This is the band round the middle of a small waterproof servo. It closes the case between a cover below and a gear deck above, and cools the motor. Origin: centre of its lower face, x along the case.

- Both neighbours are 40 x 20.3 mm outside with 1.2 mm corners; their faces lie at z = 0 and 8.5.
- Each sends in a 1.3 mm high lip, about 0.8 thick and 37.2 x 17.5 outside, with its corners cut off at 45 degrees, 5.24 mm along each side, and rounded to 1.5 mm. The lips have 7.2 mm gaps at x = -9.95.
- Rubber rings round the lips need flat faces reaching 0.85 mm outward from them.
- Four 2 mm screws pass at x = ±17.7, y = ±7.85.
- The motor is 14 mm across, upright at x = -9.95. It gives off 0.7 W steadily and 6 W for 2 s.
- A rubber lead plug, its neck 1.3 mm long, seals in a notch 5.8 wide and 2.8 high at the +x end, open below.
- Wet, muddy use; 50,000 a year. Our saw can't hold pieces under 20 mm.

The motor's heat has to reach the outside, so the band is aluminium. Everything except the notch is the same at every height, so one extruded section in 6063-T6 gives the outline, the room and the motor's cradle together. Slices are sawn, faced to 8.5 mm, notched, drilled and anodised against the wet. The saw's limit means a blank of about 20 mm, and the excess is lost as chips.

The wall is 1.3 mm, which leaves 0.55 mm outside the rings. The room is 37.4 x 17.7, 0.1 mm clear of the lips all round. Its cut corners leave solid metal for the 2.2 mm screw holes, with about 1.2 mm on either side.

Two curved jaws, 1.2 mm thick, stand 0.2 mm off the can for heat paste. Each covers 76 degrees. They join the side walls through short blocks 4.4 mm wide, which fit in the gaps of the lips.

The model, in CadQuery:

```python
"""Middle case, drawn from z = 5 to 13.5: the origin here lies 5 mm below the centre of its lower face."""

import math
import cadquery as cq

CASE_L, CASE_W, CORNER_R = 40, 20.3, 1.2
MIDDLE_Z = 5
DECK_Z = 13.5
WALL = 1.3
ROOM_L, ROOM_W = CASE_L - 2 * WALL, CASE_W - 2 * WALL
ROOM_CUT, ROOM_R = 5.3, 1.6  # the room's corners pass inside the screws
SCREW_X, SCREW_Y = CASE_L / 2 - 2.3, CASE_W / 2 - 2.3
SCREWS = [(i * SCREW_X, j * SCREW_Y) for i in (1, -1) for j in (1, -1)]
SCREW_CLEAR = 2.2


class Gear:
    def __init__(self, module, teeth):
        self.module = module
        self.teeth = teeth


def centres(a, b):
    return a.module * (a.teeth + b.teeth) / 2


MOTOR_PINION, FIRST_WHEEL = Gear(0.3, 10), Gear(0.3, 50)
THIRD_PINION, OUTPUT_WHEEL = Gear(0.4, 13), Gear(0.4, 41)
OUTPUT_X = (CASE_L - CASE_W) / 2
MIDDLE_X = OUTPUT_X - centres(THIRD_PINION, OUTPUT_WHEEL)
MOTOR_X = MIDDLE_X - centres(MOTOR_PINION, FIRST_WHEEL)
MOTOR_D = 14
CRADLE_D = MOTOR_D + 0.4
CRADLE_T = 1.2
CRADLE_FROM = 32
CRADLE_TO = 108
NOTCH_W = 5.8
NOTCH_H = 2.8


def room_corners():
    x, y, cut = ROOM_L / 2, ROOM_W / 2, ROOM_CUT
    half = [(x, cut - y), (x, y - cut), (x - cut, y), (cut - x, y)]
    return half + [(-u, -v) for u, v in half]


def cradle_point(radius, angle, along=0):
    """A point about the motor's axis, moved along the tangent there."""
    a = math.radians(angle)
    return (
        MOTOR_X + radius * math.cos(a) - along * math.sin(a),
        radius * math.sin(a) + along * math.cos(a),
    )


def middle_section():
    """The extruded section: a tube with solid corners and two curved jaws that cradle the motor."""
    height = DECK_Z - MIDDLE_Z
    base = cq.Workplane("XY", origin=(0, 0, MIDDLE_Z))
    case = base.rect(CASE_L, CASE_W).extrude(height).edges("|Z").fillet(CORNER_R)
    room = base.polyline(room_corners()).close().extrude(height).edges("|Z").fillet(ROOM_R)

    inner, outer = CRADLE_D / 2, CRADLE_D / 2 + CRADLE_T
    middle_r, middle_a = (inner + outer) / 2, (CRADLE_FROM + CRADLE_TO) / 2
    jaw = (
        base.moveTo(*cradle_point(outer, CRADLE_FROM))
        .threePointArc(cradle_point(outer, middle_a), cradle_point(outer, CRADLE_TO))
        .threePointArc(cradle_point(middle_r, CRADLE_TO, CRADLE_T / 2), cradle_point(inner, CRADLE_TO))
        .threePointArc(cradle_point(inner, middle_a), cradle_point(inner, CRADLE_FROM))
        .threePointArc(cradle_point(middle_r, CRADLE_FROM, -CRADLE_T / 2), cradle_point(outer, CRADLE_FROM))
        .close()
        .extrude(height)
    )
    web = base.center(MOTOR_X, ROOM_W / 2 - 0.5).rect(4.4, 1.6).extrude(height)
    jaw = jaw.union(web)
    return case.cut(room).union(jaw).union(jaw.mirror("XZ"))


# notch for the grommet
notch = cq.Workplane("XY", origin=(CASE_L / 2, 0, MIDDLE_Z)).box(
    4 * WALL, NOTCH_W, NOTCH_H, centered=(True, True, False)
)

result = (
    middle_section()
    .faces(">Z")
    .workplane(origin=(0, 0, DECK_Z))
    .pushPoints(SCREWS)
    .hole(SCREW_CLEAR)
    .cut(notch)
)
```
